Four of these hold a drone's plastic dome to its frame, 240 a year. Measure from the frame's centre and its flat top face, which ends 138 mm out. Two M3 bolts already stand there, 128 mm out and 16 mm to each side of the bracket's middle line; they can take 2 mm more under their heads. The dome's wall is 1.1 mm thick. An M3 screw comes through it from outside and crosses its inner face 146.8 mm out and 16.5 mm up, pointing inward and 7 degrees down. Above the screw the inner face is a ball of 147.9 mm radius; below it the wall runs straight, leaning out 7 degrees. Nobody can reach inside once the dome is on. Dome and switches weigh about 0.3 kg, and shocks reach 2 g, outdoors.

Shared by four, 0.3 kg at 2 g is 1.5 N each, so fit matters more than strength. A bent strip of 1.5 mm sheet does the job and goes under the heads of the two bolts, so the frame needs no new holes.

The foot is 42 mm wide over the bolts and narrows to a 14 mm tab. The tab is bent up 97 degrees, which lays it parallel to the straight wall. It is flat and the dome is round, so its upper corners come nearest: they clear the ball by 0.1 mm, and at the screw the gap is about 0.4 mm. A wider tab would have to stand further off.

A 4.2 mm hole takes a clinched M3 nut, which stays put while the screw goes in from outside. It is drilled after bending.

5052 takes the 1.5 mm inside radius, equal to its thickness. The blank is laser-cut, bent and tumbled.

CAD program (build123d, mm):

```python
"""Dome bracket."""

import math
from build123d import *

CLEAR = {2: 2.4, 2.5: 2.9, 3: 3.4, 4: 4.5}
CLINCH_HOLE = 4.2
ARM_Z = 491
SHEET = 1.5
FRAME_GAP = 30
UPPER_Z = ARM_Z + FRAME_GAP / 2
FRAME_TOP = UPPER_Z + SHEET
ROOT_CLAMPS = (72, 128)
ROOT_BOLT_V = 16
DOME_R = 149
DOME_Z = 506
DOME_WALL = 1.1
DOME_DRAFT = 7
DOME_SCREW_TILT = DOME_DRAFT
BRACKET_W, BRACKET_TAB_W, BRACKET_BEND_R, BRACKET_PAST = 42, 14, 1.5, 7


def polar(r, angle):
    return r * math.cos(math.radians(angle)), r * math.sin(math.radians(angle))


def on_dome(angle, tilt, centre_z=DOME_Z):
    """A place on the dome's outside, with z along the normal."""
    return Pos(0, 0, centre_z) * Rot(0, 0, angle) * Rot(0, 90 - tilt, 0) * Pos(0, 0, DOME_R)


BRACKET_FACE = math.sqrt((DOME_R - DOME_WALL) ** 2 - (BRACKET_TAB_W / 2) ** 2 - BRACKET_PAST ** 2) - 0.1
BRACKET_ANGLE = 90 + DOME_SCREW_TILT
BRACKET_OUTER_R = BRACKET_BEND_R + SHEET
BRACKET_RISE = FRAME_TOP + BRACKET_OUTER_R - DOME_Z  # the bend's centre above the ball's
BRACKET_BEND_U = (BRACKET_FACE - BRACKET_OUTER_R - BRACKET_RISE * polar(1, DOME_SCREW_TILT)[1]) / polar(1, DOME_SCREW_TILT)[0]
BRACKET_TO_NUT = BRACKET_BEND_U * polar(1, DOME_SCREW_TILT)[1] - BRACKET_RISE * polar(1, DOME_SCREW_TILT)[0]


def bracket_foot():
    """The bracket's flat foot, with x pointing outward from the frame's centre."""
    u = ROOT_CLAMPS[1]
    with BuildSketch() as foot:
        Polygon((u - 5, -BRACKET_W / 2), (u + 5, -BRACKET_W / 2), (BRACKET_BEND_U - 4, -BRACKET_TAB_W / 2), (BRACKET_BEND_U, -BRACKET_TAB_W / 2),
                (BRACKET_BEND_U, BRACKET_TAB_W / 2), (BRACKET_BEND_U - 4, BRACKET_TAB_W / 2), (u + 5, BRACKET_W / 2), (u - 5, BRACKET_W / 2), align=None)
        fillet([v for v in foot.vertices() if v.X < u + 6], 3)
        with Locations((u, ROOT_BOLT_V), (u, -ROOT_BOLT_V)):
            Circle(CLEAR[3] / 2, mode=Mode.SUBTRACT)
    return foot.sketch


with BuildPart() as bracket:
    extrude(bracket_foot(), SHEET)
    end = bracket.faces().sort_by(Axis.X)[-1]
    bend = Axis((BRACKET_BEND_U, 0, BRACKET_OUTER_R), (0, -1, 0))
    revolve(end, bend, BRACKET_ANGLE)
    extrude(end.rotate(bend, BRACKET_ANGLE), BRACKET_TO_NUT + BRACKET_PAST, dir=Vector(1, 0, 0).rotate(bend, BRACKET_ANGLE))
    with Locations(on_dome(0, DOME_SCREW_TILT, DOME_Z - FRAME_TOP)):
        Hole(CLINCH_HOLE / 2, 5)

result = bracket.part
```
